- Lower half of a folding link that makes a helicopter's swashplate turn with its rotor.
- Datum: the elbow pin, 6 mm, which runs in a bush of 8 mm outside and 10 mm length.
- The elbow's fork is 12 mm wide inside. Its floor lies 17 mm from the pin, with 3.2 mm radii in its corners, and its arm is 12 mm deep.
- At the far end a rod end holds the swashplate's ball, 50 mm from the pin. From the ball to the end of its shank is 27 mm; it has an M5 female thread, and a 2.5 mm jam nut locks it.
- The angle between the two halves runs from about 42 to 110 degrees.
- Load: about 60 N at the ball, along the pin.
- Outdoors; five a year.

The rod end and its nut use 29.5 of the 50 mm, so the body ends 20.5 mm from the pin. An M5 thread 10 mm deep in that face takes a short stud. Its drilled core stops almost 3 mm short of the bush's bore.

The load acts sideways, along the pin, and tries to twist the joint in its fork. So the body fills the fork: 11.8 mm in a 12 mm gap.

Across the other way it is 12 mm. When the link folds to 42 degrees, the corner of the fork's floor, with its radius, passes 4.8 mm from the centreline, but half the body is 6 mm. Square long edges would strike those radii at about 45 degrees, and the link couldn't fold fully. So these four edges have 2 mm chamfers from the rod end's face to 8 mm from the pin, short of the bush; the body then clears the fork by about 0.7 mm. The end behind the pin is rounded.

It is milled from 7075, which holds the thread and the pressed bush well in so small a block. The bush's bore is reamed to 8 mm.

The part in build123d (millimetres):

```python
"""Scissor knuckle."""

from functools import cache
from build123d import *

PITCH = {3: 0.5, 4: 0.7, 5: 0.8, 6: 1, 8: 1.25, 10: 1.5}
CORE = {3: 2.5, 4: 3.3, 5: 4.2, 6: 5, 8: 6.8}
JAM_NUT = 2.5
EYE_REACH = 27
SCISSOR_LINK = 50
SCISSOR_TONGUE = 11.8
SCISSOR_BUSH = (8, 10)
SCISSOR_T = 12
OUT = (Align.MIN, Align.CENTER)
CUT = Mode.SUBTRACT


def facing(point, way, x_dir=None):
    """A place whose z points along way."""
    return Plane(origin=point, z_dir=way, x_dir=x_dir).location


def chamfered(profile):
    """Corners (diameter, z) or (diameter, z, chamfer) of a turned section as points (radius, z)."""
    corners, points = [Vector(p[0] / 2, p[1]) for p in profile], []
    for k, corner in enumerate(corners):
        near = (corners[k - 1], corners[(k + 1) % len(corners)])
        points += [corner + (other - corner).normalized() * profile[k][2] for other in near] if len(profile[k]) > 2 else [corner]
    return [(p.X, p.Y) for p in points]


def half_section(profile):
    with BuildSketch(Plane.XZ) as section:
        with BuildLine():
            Polyline(chamfered(profile), close=True)
        make_face()
    return section.sketch


def turned(profile):
    with BuildPart() as piece:
        revolve(half_section(profile), Axis.Z)
    return piece.part


@cache
def tap_hole(d, depth):
    """A blind thread below z = 0, with the core drilled three pitches deeper."""
    end = depth + 3 * PITCH[d]
    return turned([(0, 0), (d, 0), (d, -depth), (CORE[d], -depth), (CORE[d], -end), (0, -end - 0.3 * CORE[d])])


KNUCKLE = SCISSOR_LINK - EYE_REACH - JAM_NUT
CHAMFER, CHAMFER_X = 2, 8  # on the long edges, and where it starts from the pin: it clears the radii in the fork's floor


@cache
def make_scissor_knuckle():
    """From the elbow pin, which lies along z, toward the rod end on +x."""
    with BuildPart() as knuckle:
        with BuildSketch() as flat:
            with Locations((-SCISSOR_T / 2, 0)):
                Rectangle(KNUCKLE + SCISSOR_T / 2, SCISSOR_T, align=OUT)
            fillet(flat.vertices().group_by(Axis.X)[0], 5)
        extrude(amount=SCISSOR_TONGUE / 2, both=True)
        with BuildSketch(Plane.YZ.offset(CHAMFER_X)):
            with GridLocations(SCISSOR_T, SCISSOR_TONGUE, 2, 2):
                Rectangle(CHAMFER * 2**0.5, CHAMFER * 2**0.5, rotation=45)
        extrude(amount=KNUCKLE, mode=CUT)
        Hole(SCISSOR_BUSH[0] / 2)
        with Locations(facing((KNUCKLE, 0, 0), (1, 0, 0))):
            add(tap_hole(5, 10), mode=CUT)
    return knuckle.part


result = make_scissor_knuckle()
```
